One of two side levers that carry a powered knee's torque from the joint shaft to the shank of a walking trainer.

- Datum: joint axis, x toward the shank, y forward. Shaft end and shank block lie in one plane.
- Shaft end: 13.96 mm spigot, 3.5 mm high; six M6 threads on a 28 mm circle, the first on x; two 5 mm dowels at y ±15.5.
- Shank block: M5 threads at x 101 and 115, y ±10; 5 mm dowels at x 98.5 and 117, y 0. All dowels stand 3.5 mm proud.
- An 8 mm stop pin is pressed in at x 17.5, y −30.3.
- The pin runs in an open arc slot, radius 35 mm, in the housing's round end (R54), 0.5 mm behind the lever. Seen from the lever with the knee straight, it runs from 190° to 300° (x is 0°, y 90°); bending the knee, by 110° at most, adds its angle to both. The slot must be covered, and greased with the lever in place.
- Load: 100 N m either way, held alone if the other lever lags.
- Indoor use; low mass matters.
- 120 a year.

The lever is a flat plate loaded in its own plane, so width does the work and 4 mm is thick enough to seat the 3.5 mm spigot and dowels. I mill it from 7075-T6 and ream the seats for spigot, dowels and pin.

The neck is 40 mm wide. Its weakest section runs through the first two M5 clearance holes: I = 16,800 mm⁴, so 100 N m gives 119 MPa, against a yield near 500. The shank dowels, 18.5 mm apart, each press with 5.4 kN on 5 × 3.5 mm, or 310 MPa.

The hub is a disc of R54, like the housing's end, and so covers the slot. A 16 mm radius blends it into the neck. A small hole on the slot's 35 mm radius, at y 0, lets grease in with the knee bent past 60°, and takes an M4 plug screw. On the housing side, an arc pocket away from the neck leaves a 1.5 mm floor and saves mass.

CAD program (CadQuery, mm):

```python
"""Knee lever left."""

from math import cos, radians, sin
import cadquery as cq

CLEAR = {3: 3.4, 4: 4.5, 5: 5.5, 6: 6.6}  # ISO 273 medium
DOWEL_SLIP = 5.02
SPIGOT_D = 14
HUB_PCD, HUB_SCREWS, HUB_DOWELS = 28, 6, 31
PLATE_R = 54
STOP_R = 35
STOP_D = 8
KNEE_STOP_ANGLE = -60
LEVER_T = 4
LEVER_NECK = 40
LEVER_L = 126
LEVER_SCREWS, LEVER_DOWELS = [(x, y) for x in (101, 115) for y in (-10, 10)], [(98.5, 0), (117, 0)]
CHEEK_POCKET_R, CHEEK_POCKET_W, CHEEK_FLOOR = 36, 26, 1.5  # on the side toward the housing


def polar(r, angle):
    return r * cos(radians(angle)), r * sin(radians(angle))


def arc_slot(plane, r, w, a0, a1):
    inner, outer, middle = r - w / 2, r + w / 2, (a0 + a1) / 2

    def cap(a, way):
        (x, y), (dx, dy) = polar(r, a), polar(w / 2, a + way)
        return x + dx, y + dy

    return (
        plane.moveTo(*polar(inner, a0))
        .threePointArc(polar(inner, middle), polar(inner, a1))
        .threePointArc(cap(a1, 90), polar(outer, a1))
        .threePointArc(polar(outer, middle), polar(outer, a0))
        .threePointArc(cap(a0, -90), polar(inner, a0))
        .close()
    )


def make_knee_lever_left():
    neck = (
        cq.Workplane("XY")
        .box(LEVER_L, LEVER_NECK, LEVER_T)
        .edges("|Z")
        .fillet(8)
        .translate((LEVER_L / 2, 0, 0))
    )
    lever = (
        cq.Workplane("XY")
        .circle(PLATE_R)
        .extrude(LEVER_T / 2, both=True)
        .union(neck)
        .edges("|Z")
        .edges("<X")
        .fillet(16)
    )
    lever = (
        lever.faces(">Z")
        .workplane(origin=(0, 0, 0))
        .hole(SPIGOT_D)
        .edges("%CIRCLE")
        .edges(cq.selectors.RadiusNthSelector(0))
        .chamfer(0.4)
    )

    floor = cq.Workplane("XY", origin=(0, 0, CHEEK_FLOOR - LEVER_T / 2))
    pocket = arc_slot(floor, CHEEK_POCKET_R, CHEEK_POCKET_W, 50, 260).extrude(LEVER_T - CHEEK_FLOOR)

    # The dowels carry the torque.
    return (
        lever.cut(pocket)
        .faces(">Z")
        .workplane(origin=(0, 0, 0))
        .pushPoints([(0, HUB_DOWELS / 2), (0, -HUB_DOWELS / 2)] + LEVER_DOWELS)
        .hole(DOWEL_SLIP)
        .polarArray(HUB_PCD / 2, 0, 360, HUB_SCREWS)
        .hole(CLEAR[6])
        .pushPoints([polar(STOP_R, KNEE_STOP_ANGLE)])
        .hole(STOP_D)
        .pushPoints(LEVER_SCREWS)
        .hole(CLEAR[5])
        .pushPoints([(STOP_R, 0)])
        .hole(4)  # for greasing the stop slot; a screw plugs it
    )


result = make_knee_lever_left()
```
